Where a shaker's leg passes through the floor of a climate chamber, a smooth acetal sleeve of 254 mm slides 125 mm each way along its axis, at up to 1.3 m/s. The axis leans 6 degrees from square to the floor's panel, whose opening is 272 mm, centred on the sleeve. This part keeps draughts and dirt out of the gap, without loading the sleeve. A clamping ring, 272 mm inside and 302 mm outside, holds it on the panel with four 3.5 mm screws on a 288 mm circle. The air is between -20 and +80 °C and often damp. Counting all legs, 36 are fitted a year.

The sleeve never stops moving in a test, so a tight rubber lip would heat up and wear. The gap only has to be closed against draughts, and felt can brush the sleeve without harm to either. A flat ring, cut from 3 mm sheet, needs no mould and is cheap to replace.

Its outside is 302 mm, like the clamping ring, and four 4 mm holes take the screws. Inside the 272 mm opening it stands out by 7 mm, short enough not to flap.

The bore has to allow for the lean and for the heat. Acetal grows by about 0.00011 per degree, so at +80 °C the sleeve measures up to 254 + 254 x 0.00011 x 60 = 255.7 mm. Seen along the sleeve, a round hole of 258 mm shrinks to 258 x cos 6° = 256.6 mm in one direction, and the felt's thickness takes another 0.3 mm. That leaves 0.6 mm in all along the lean at +80 °C: nearly closed, with a light touch at most. A bore of 256 mm would clear the sleeve at 20 °C, but in the heat the felt would be squeezed by 1.4 mm in all along the lean: it would load the sleeve and wear.

The room for the heat stays open in the cold. Across the lean the gap is 2 mm a side at 20 °C, and about 2.6 mm a side at -20 °C, where the sleeve shrinks to 252.9 mm. The felt then still closes nearly three quarters of the opening round the sleeve, but a little air and fine dust can pass through the rest.

The part in CadQuery (millimetres):

```python
"""Gap seal."""

import cadquery as cq

SLEEVE_D = 254
SEAL_D = 302
SEAL_T = 3
SEAL_SCREW_R = 144

result = (
    cq.Workplane("XY")
    .circle(SEAL_D / 2)
    .circle((SLEEVE_D + 4) / 2)  # room for the sleeve's lean, and for its growth in the heat
    .extrude(SEAL_T)
    .cut(
        cq.Workplane("XY")
        .polarArray(SEAL_SCREW_R, 45, 360, 4)
        .circle(4 / 2)
        .extrude(SEAL_T)
    )
)
```
